Between a small motor and its spur gears we need a part that locates everything. Datum: the motor's front face on its axis, z toward the gears, y up.

The motor has a boss of 6.5 × 2 mm and two M2.5 threads, 3 mm deep, 17 mm apart on a line at 170°. Its 2 mm shaft passes through to a pinion, 6.4 mm across. Two gear pins, 2 mm m6 and 20 mm long, stand at (−5.4, 6.9) and (4.7, 4.0); their gears start at z = 5.2 and 9.4. The gears load a pin with up to 30 N. The output shaft's rear bush, 5.02 mm outside and 4 mm long with a 7 × 1 mm flange at z = 3.2 to 4.2, sits at (0, −7) and carries 72 N.

The housing's mouth, 34.6 mm inside and 37 mm outside, lands at z = 1. Three M2 screws arrive from the front at radius 14.7 (90°, 210°, 330°) and end at z = 1.8. Greased, indoors, 4,000 a year.

Pins, bush and motor must keep their distances, so one piece holds all their seats, and they are finished in one jig. I die-cast it in zinc, because the posts and bosses then come with the shot.

The plate is 3.2 mm thick. A 1 mm flange meets the housing, and a spigot with 0.06 mm of radial play centres it and holds the grease.

Each pin stands in a 4.4 mm post that ends 0.1 mm below its gear. The posts set the gears' height and lengthen the grip to 5.1 and 9.3 mm. The bores are 1.98 mm, for a press fit.

The motor's boss drops into a 6.6 mm through hole, which also lets the shaft through. The motor screws are countersunk from the gear side, to stay out of the gears' way. Three bosses rise to z = 6.5 and give the M2 screws 4.7 mm of thread; the bare plate would give only 1.4 mm.

CAD program (build123d, mm):

```python
"""Gearbox base. Here z = 0 is the gearbox's front face, so the motor's face, the brief's datum, lies at z = -22; x and y are the brief's."""

import math
from build123d import *

DOWN = (Align.CENTER, Align.CENTER, Align.MAX)
FLIP = Rot(180, 0, 0)


def polar(radius, angle, centre=(0, 0)):
    return centre[0] + radius * math.cos(math.radians(angle)), centre[1] + radius * math.sin(math.radians(angle))


def corner(a, b, opposite):
    """The angle between the sides a and b of a triangle."""
    return math.degrees(math.acos((a * a + b * b - opposite * opposite) / (2 * a * b)))


def lean(height, angle):
    return height * math.tan(math.radians(angle))


SUNK_HEAD = {2: (4.48, 1.3), 2.5: (5.6, 1.5), 3: (6.72, 2)}
CLEAR = {2: 2.2, 2.5: 2.7, 3: 3.4, 4: 4.3}  # clearance holes
GEARBOX_D, GEARBOX_L = 37, 22
OFFSET = 7  # the output shaft lies this far below the motor's axis
OUTPUT = (0, -OFFSET)
CASE_SCREWS = [polar(14.7, 90 + 120 * k) for k in range(3)]
CASE_BOSS_D = 4.2
CASE_BOSS_Z = -15.5
MOUTH_WALL = 1.2
INNER_DRAFT = 1.5
BASE_T, FLANGE_T, SPIGOT_PLAY = 3.2, 1, 0.06
LEAD_IN = 0.3  # at the mouth of each seat and bore
REAR_BUSH_D = 5
PIN_PRESS_D = 1.98
POST_D = 4.4
BASE_FLOAT = 0.1
MODULE = 0.5
MOTOR_TEETH, STAGE_TEETH, FIRST_TEETH, SECOND_TEETH, OUTPUT_TEETH = 10, 12, 25, 30, 36
FIRST_SPAN = MODULE * (MOTOR_TEETH + FIRST_TEETH) / 2
SECOND_SPAN = MODULE * (STAGE_TEETH + SECOND_TEETH) / 2
THIRD_SPAN = MODULE * (STAGE_TEETH + OUTPUT_TEETH) / 2
SECOND_R = 6.2  # the second pin from the motor's axis
SECOND_ANGLE = corner(OFFSET, SECOND_R, THIRD_SPAN) - 90
SECOND_PIN = polar(SECOND_R, SECOND_ANGLE)
FIRST_PIN = polar(FIRST_SPAN, SECOND_ANGLE + corner(SECOND_R, FIRST_SPAN, SECOND_SPAN))
FIRST_Z = -16.8
SECOND_Z = -12.6
MOTOR_BOSS_D = 6.5
MOTOR_SCREWS = [polar(8.5, angle) for angle in (170, -10)]


def sunk_holes(size, depth, sink=0.0):
    """The room of a countersunk screw whose head lies sink under z = 0."""
    head_r, hole_r = SUNK_HEAD[size][0] / 2 + sink, CLEAR[size] / 2
    with BuildPart() as room:
        Cylinder(hole_r, depth, align=DOWN)
        Cone(hole_r, head_r, head_r - hole_r, align=DOWN)
    return room.part


def turned(points):
    """The solid whose half section has these corners (radius, z)."""
    with BuildPart() as solid:
        with BuildSketch(Plane.XZ):
            Polygon(*points, align=None)
        revolve(axis=Axis.Z)
    return solid.part


def seat(d, depth):
    """The room of a bore that goes down from z = 0, with its lead-in."""
    return turned([(0, 0), (d / 2 + LEAD_IN, 0), (d / 2, -LEAD_IN), (d / 2, -depth), (0, -depth)])


def drafted(d, z0, z1, draft):
    """A round boss of diameter d at z0 that narrows toward z1."""
    return turned([(0, z0), (d / 2, z0), (d / 2 - lean(abs(z1 - z0), draft), z1), (0, z1)])


MOUTH_Z = FLANGE_T - GEARBOX_L
MOUTH_R = GEARBOX_D / 2 - MOUTH_WALL
BASE_TOP_Z = BASE_T - GEARBOX_L
STAGES = [(FIRST_PIN, FIRST_Z), (SECOND_PIN, SECOND_Z)]
BASE_POSTS = [(pin, z - BASE_FLOAT) for pin, z in STAGES]  # each gear runs BASE_FLOAT above its post


def base_blank():
    """The base as cast, without holes."""
    spigot_r = MOUTH_R - SPIGOT_PLAY
    with BuildPart() as base:
        add(turned([(0, -GEARBOX_L), (GEARBOX_D / 2 - 0.4, -GEARBOX_L), (GEARBOX_D / 2, MOUTH_Z - 0.6), (GEARBOX_D / 2, MOUTH_Z), (spigot_r, MOUTH_Z),
                    (spigot_r - lean(BASE_T - FLANGE_T - 0.3, INNER_DRAFT), BASE_TOP_Z - 0.3), (spigot_r - 0.35, BASE_TOP_Z), (0, BASE_TOP_Z)]))
        for pin, z in BASE_POSTS:
            with Locations(pin):
                add(drafted(POST_D, BASE_TOP_Z, z, INNER_DRAFT))
        with Locations(*CASE_SCREWS):
            add(drafted(CASE_BOSS_D, BASE_TOP_Z, CASE_BOSS_Z, INNER_DRAFT))
    return base.part


with BuildPart() as base:
    add(base_blank())
    with Locations(Pos(0, 0, -GEARBOX_L) * FLIP):
        add(seat(MOTOR_BOSS_D + 0.1, BASE_T), mode=Mode.SUBTRACT)
    with Locations((*OUTPUT, BASE_TOP_Z)):
        add(seat(REAR_BUSH_D, BASE_T), mode=Mode.SUBTRACT)  # H7
    for pin, z in BASE_POSTS:
        with Locations((*pin, z)):
            add(seat(PIN_PRESS_D, GEARBOX_L + z), mode=Mode.SUBTRACT)
    with Locations(*CASE_SCREWS):
        Cylinder(2 / 2, GEARBOX_L, align=DOWN, mode=Mode.SUBTRACT)  # M2
    with Locations(*[(x, y, BASE_TOP_Z) for x, y in MOTOR_SCREWS]):
        add(sunk_holes(2.5, BASE_T), mode=Mode.SUBTRACT)

result = base.part
```
